Between the two hubs of a gripping arm, 56 mm of a hardened and ground 40 mm pivot pin lies bare. Bark, grit and resin fall in there and would work their way to the grease seals in the hubs' ends. We want a loose cover for this stretch, 100 a year. The hubs are 54 mm across, and a cylinder eye stays 49 mm or more from the pin's axis. The cylinder's 30 mm piston rod comes closer: with the arms shut, its surface is 28 mm from that axis. The cover carries no load, and the pin is pushed through it at assembly.

A plain tube does this job. It is S355, turned, 55 mm long, so that 0.5 mm remains at each end and the hubs never clamp it.

The bore is 40.5 mm. The pin slides through without scraping its ground surface, and the sleeve can settle with the arm.

Outside it measures 50 mm, slightly less than the 54 mm hubs, so that it doesn't stand out as an edge for branches. The wall is then 4.75 mm, stiff enough to take knocks from wood without being pressed onto the pin. It also stays 24 mm clear of the cylinder eye. The piston rod is the tighter neighbour: with the arms shut it passes 28 - 25 = 3 mm from the sleeve, which is enough for a loose tube that can shift by about 0.3 mm, but the outside mustn't grow.

Small chamfers at both ends of the bore guide the pin in when the sleeve is held between the hubs by hand. It needs no fastening: the hubs keep it in place endwise and the pin does the rest.

The part in build123d (millimetres):

```python
"""Pivot sleeve."""

import math
from build123d import *

UP = (Align.CENTER, Align.CENTER, Align.MIN)
CUT = Mode.SUBTRACT
LEAD = 0.8  # lead-in of shafts and bores
LAND_LEAD, LAND_LEAD_ANGLE, REAM_STOCK = 0.9, 30, 0.3  # on the diameter
PIVOT_D = 40
COLLAR_H = 28


def hub_steps(d, length, bore):
    return [(d, length)], [(bore, length)]


PIVOT_SLEEVE = hub_steps(50, 2 * COLLAR_H - 1, PIVOT_D + 0.5)


def cone(d):
    return d if isinstance(d, tuple) else (d, d)


def contour(steps, lead):
    """(radius, z) along a stepped shaft (lead > 0) or bore (lead < 0); an end that is no cone is chamfered."""
    points, z = [], 0
    for d, length in steps:
        points += [(cone(d)[0] / 2, z), (cone(d)[1] / 2, z + length)]
        z += length
    (first, _), (last, _) = points[0], points[-1]
    start = [(first - lead, 0), (first, abs(lead))] if first == points[1][0] else points[:1]
    end = [(last, z - abs(lead)), (last - lead, z)] if last == points[-2][0] else points[-1:]
    return list(dict.fromkeys([*start, *points[1:-1], *end]))


def lead_of(steps):
    outside, inside = steps
    return 0.4 if inside and min(cone(outside[k][0])[k] - inside[k][0] for k in (0, -1)) < 8 else LEAD


def revolved(steps):
    outside = contour(steps[0], lead_of(steps))
    inside = contour(steps[1], -lead_of(steps)) if steps[1] else [(0, 0), (0, outside[-1][1])]
    with BuildSketch(Plane.XZ) as section:
        Polygon(*outside, *inside[::-1], align=None)
    revolve(section.sketch, Axis.Z)


def drilled(bores):
    for bore in bores:
        with Locations(Plane(bore.at, z_dir=bore.way)):
            Cylinder(bore.d / 2, bore.depth, align=UP, mode=CUT)
            if bore.thread:
                Cylinder(bore.thread / 2, bore.engaged, align=UP, mode=CUT)
            if bore.land:
                Cylinder((bore.d - REAM_STOCK) / 2, bore.depth + 0.5, align=UP, mode=CUT)
                with Locations((0, 0, bore.land)):
                    Cone((bore.d + LAND_LEAD) / 2, bore.d / 2, LAND_LEAD / 2 / math.tan(math.radians(LAND_LEAD_ANGLE)), align=UP, mode=CUT)


steps = PIVOT_SLEEVE
bores = ()

with BuildPart() as piece:
    revolved(steps)
    drilled(bores)

result = piece.part
```
